A ring is wanted at the foot of a robot's round column. It closes the joint between an ABS collar below and two removable panels above, and carries the panels, under 2 kg together.

Zero is the collar's upper rim, a flat ring between radius 192 and 196.5, to which the part is fixed for good. The panels' skin has an outside radius of 198 and begins 10 mm up at radius 195.2; from there its lower edge slopes to 10.7 mm at the face. Behind it each panel has a tongue, from radius 190.4 to 193.4, that reaches down to 3 mm above the rim. Foam tape 2.5 mm thick sits on the tongue's outer side and should be squeezed, to stop rattle. A panel is removed by lifting it 7.5 mm and drawing it outward. The joint is in plain view and gets wiped with disinfectant. One per robot, 1,500 a year.

The panels need a lip to stand on, in front of their tongues, and the collar needs a floor to be glued to, so the section is an L. The floor is 2.5 mm thick and reaches in to radius 187.7, past the tongue's inner face, and its underside gives the whole collar rim a glued seat. The lip rises to 10 mm, where its inner edge carries the panels' skin; in front of that edge a groove opens to 0.7 mm at the face. The lip's outside lies within 0.2 mm of the panels'.

Inside the lip the radius is 194.9 at the floor and 195.2 at the top. That leaves 1.5 to 1.8 mm for the 2.5 mm tape, which is squeezed and takes up the mouldings' scatter. The tongue engages 7 mm, so a lift of 7.5 mm frees it.

ABS is moulded in one piece and bonds well to the ABS collar. Both sides of the lip lean 0.3 mm for draft, the corner at its root has a 1.5 mm radius, and the gate sits on the hidden inner edge.

CAD program (FreeCAD, mm):

```python
"""Lower band. Heights count from the ground under the robot: the collar's rim, the brief's zero, lies at 521."""

import math
import FreeCAD as App
import Part
from FreeCAD import Vector

WALL = 3  # large mouldings
THIN = 2.5  # small mouldings
CORNER = WALL / 2
LOWER_BAND_Z = 521
COLUMN_Z = 531
COLUMN_R = 198
BAND_R, BAND_LEDGE = 194.7, 7  # the radius from which the lip's inside is set off, and the floor's reach inward from it

floor, ledge = LOWER_BAND_Z + THIN, BAND_R - BAND_LEDGE

# the rounded corner between the lip's inside and the floor
lip = Vector(BAND_R + 0.5, 0, COLUMN_Z)
corner = Vector(BAND_R + 0.2, 0, floor)
a = (lip - corner).normalize()
b = Vector(-1, 0, 0)
half = a.getAngle(b) / 2
start = corner + a * (CORNER / math.tan(half))
middle = corner + (a + b).normalize() * (CORNER / math.sin(half) - CORNER)
end = corner + b * (CORNER / math.tan(half))

outline = Part.makePolygon([
    end,
    Vector(ledge, 0, floor),
    Vector(ledge, 0, LOWER_BAND_Z),
    Vector(COLUMN_R - 0.2, 0, LOWER_BAND_Z),
    Vector(COLUMN_R + 0.1, 0, COLUMN_Z),
    lip,
    start,
])
profile = Part.Face(Part.Wire(outline.Edges + [Part.Arc(start, middle, end).toShape()]))
band = profile.revolve(Vector(0, 0, 0), Vector(0, 0, 1), 360)

result = band
Part.show(result)
```
